A 3 mm sheet roofs the front of a granulator's regrind bin and swings down with the screen. Its middle hangs from an upright leaf, but at each end a wing stands out with nothing behind it. This part stiffens the wings. x is from the middle, y rearward from the rotor axis, z up from the floor.

- Sheet: upper face z 383. The leaf's front face is at y -188 and ends at x ±151.
- Wings: from there to x ±173.5, between y -262 and -195.
- The bin's rim passes 4 below the sheet, so the underside must stay free.
- Above the sheet, gussets come down to z 410. A clamp knob, when let down, reaches back to y -234.
- A hand may press 150 N on a wing's end.
- 200 a year, in a dusty moulding shop.

The wings need depth, and the only room for it is on top. So a plain S235 flat bar, 12 wide and 10 high, is welded to the upper face and runs the full 347 from wing end to wing end. In one piece it ties both wings to the supported middle.

At the step, x 151, the sheet alone is 67 wide and 3 thick: 67 x 3³/12 = 151 mm⁴. The bar alone has 12 x 10³/12 = 1,000 mm⁴, more than six times as much.

A hand's 150 N at the end, 22.5 from the step, makes 3.4 N m. On the bar's 200 mm³ that is 17 MPa.

The bar lies along the wings' rear edge, y -207 to -195. There it is 27 behind the lowered knob, and its top at z 393 is 17 below the gussets. It is sawn to length and needs no holes.

CAD program (CadQuery, mm):

```python
"""Apron bar."""

import cadquery as cq

BIN_X = 174.5
ROOF_Z = 380
APRON_T = 3
APRON_Y = -185
APRON_X, APRON_WING_Y, APRON_BAR = BIN_X - 1, APRON_Y - 10, (12, 10)

(wide, high), z = APRON_BAR, ROOF_Z + APRON_T

result = (
    cq.Workplane("XY", origin=(0, APRON_WING_Y - wide / 2, z))
    .box(2 * APRON_X, wide, high, centered=(True, True, False))
)
```
